Under the nose of a small drone, a hatch gives access to the video module and the downward camera. The part closes the hatch and carries both. Datum: the hatch's centre on the hull's underside, z up, nose +y, mm.

- Opening 22 x 24 (x, y), corners of 2 radius, in a wall 1.2 thick.
- Hull bosses for 1.4 screws at (0, ±14.7).
- Downward camera: board 17.6 x 8 (x, y), centred on the hatch, its underside at z 5.0, screws at (±6.8, 0); lens barrel 5.0 across on the centre, reaching down to z -1.4.
- Video module: 20 x 22 (x, y), centred on the hatch, underside at z 9.0, screws at (7.2, -8.4) and (-7.2, 8.4). It sheds 1.2 W.
- Both modules take 1.4 x 5 thread-forming screws from above.
- The ground lies at z -4.5; the lens must not touch it first.
- Dry outdoor use, 5 to 35 °C.
- 100,000 a year.

At this volume I mould the cover in ABS, which holds the thread-forming screws directly. The modules then need no brackets and come away with the cover.

A plate 24.4 x 34.6 mm and 1.2 mm thick overlaps the opening and reaches the two hull screws. On it stands a rim 1 mm thick, 21.7 x 23.7 mm outside, which leaves 0.15 mm all round and sets the cover in the hatch.

Four bosses, 3.2 mm across at the tip, rise to the two boards' levels. The taller pair stands on a diagonal, clear of the camera's board.

The lens looks through a 5.3 mm hole. A raised ring round it ends 0.4 mm below the barrel, so the ring meets the ground before the lens does. Six slots of 1.0 x 12.6 mm, three ahead of the lens and three behind, let air reach the video module.

The part in OpenSCAD (millimetres):

```openscad
// Belly cover. The origin lies on the ground amid the drone's rotors; the brief's datum is at (0, 39.5, 4.5), with the same axes.

$fn = 96;

WALL = 1.2;
DRAFT = 1.0;
BELLY = 4.5;
FLOOR = BELLY + WALL;
SMALL_PILOT = 1.1;
SMALL_CLEAR = 1.7;
SMALL_BOSS = 3.2;
HATCH_HALF = 11.0;
HATCH_Y = 39.5;
HATCH_L = 24.0;
SIDES = [1, -1];
HATCH_SCREWS = [for (s = SIDES) [0, HATCH_Y + s * 14.7]];
FLOW_SCREWS = [for (s = SIDES) [s * 6.8, HATCH_Y]];
FLOW_Z = 9.5;
VIDEO_SCREWS = [for (s = SIDES) [s * 7.2, HATCH_Y - s * 8.4]];
VIDEO_Z = 13.5;
EPS = 0.01;

function lean(height, degrees = DRAFT) = abs(height) * tan(degrees);

module at(places) {
    for (p = places) translate(p) children();
}

// A round solid, d across at height root, which narrows toward height tip.
module disc(d, root, tip, draft = DRAFT) {
    narrow = d / 2 - lean(tip - root, draft);
    translate([0, 0, min(root, tip)])
        cylinder(h = abs(tip - root),
                 r1 = root < tip ? d / 2 : narrow,
                 r2 = root < tip ? narrow : d / 2);
}

// The hull of a child at each corner centre of a rounded rectangle.
module corners(w, l, r) {
    hull()
        for (x = SIDES, y = SIDES)
            translate([x * (w / 2 - r), HATCH_Y + y * (l / 2 - r), 0]) children();
}

// A rounded block with its full size at height root, which narrows toward height tip.
module drafted(w, l, r, root, tip, draft = DRAFT) {
    corners(w, l, r) disc(2 * r, root, tip, draft);
}

// The outer plate, with its lowest edge rounded.
module plate(w, l, r, draft, fillet) {
    bottom = BELLY - WALL;
    centre = r - lean(WALL - fillet, draft) - fillet / cos(draft);
    steps = 16;
    corners(w, l, r)
        rotate_extrude()
            polygon(concat(
                [[0, BELLY], [0, bottom]],
                [for (i = [0:steps])
                    let (a = -90 + i * (90 - draft) / steps)
                    [centre + fillet * cos(a), bottom + fillet + fillet * sin(a)]],
                [[r, BELLY]]));
}

// Round bosses that are d across at their tip.
module bosses(places, d, root, tip, draft = DRAFT) {
    at(places) disc(d + 2 * lean(tip - root, draft), root, tip, draft);
}

// Holes for thread-forming screws, with a lead-in.
module pilots(places, pilot, mouth, bottom) {
    at(places) {
        disc(pilot + 0.04, mouth, bottom, 0.5);
        disc(pilot + 0.6, mouth + 0.05, mouth - 0.35, 45);
    }
}

module stadium(width, length, h) {
    hull()
        for (s = SIDES)
            translate([s * (length - width) / 2, 0, 0]) cylinder(h = h, d = width);
}

module windows() {
    h = 3.1;
    translate([0, 0, BELLY - 3]) {
        // vents
        for (s = SIDES, y = [5.5, 7.6, 9.7])
            translate([-s * 1.9, HATCH_Y - s * y, 0]) stadium(1.0, 12.6, h);
        at(HATCH_SCREWS) cylinder(h = h, d = SMALL_CLEAR);
        at([[0, HATCH_Y]]) cylinder(h = h, d = 5.3);
    }
}

module tray() {
    over = lean(EPS, 3);
    difference() {
        union() {
            plate(2 * HATCH_HALF + 2.4, HATCH_L + 10.6, 4, 2, 0.5);
            drafted(2 * HATCH_HALF - 0.3, HATCH_L - 0.3, 1.9, BELLY, FLOOR, 3);
        }
        drafted(2 * HATCH_HALF - 2.3 + 2 * over, HATCH_L - 2.3 + 2 * over, 0.9 + over,
                FLOOR + EPS, BELLY, 3);
    }
}

module cover() {
    difference() {
        union() {
            tray();
            bosses([[0, HATCH_Y]], 8, BELLY - 0.5, BELLY - WALL - 0.6, 30);
            bosses(FLOW_SCREWS, SMALL_BOSS, BELLY - 0.1, FLOW_Z);
            bosses(VIDEO_SCREWS, SMALL_BOSS, BELLY - 0.1, VIDEO_Z);
        }
        pilots(FLOW_SCREWS, SMALL_PILOT, FLOW_Z, BELLY - 0.3);
        pilots(VIDEO_SCREWS, SMALL_PILOT, VIDEO_Z, BELLY + 1);
        windows();
    }
}

cover();
```
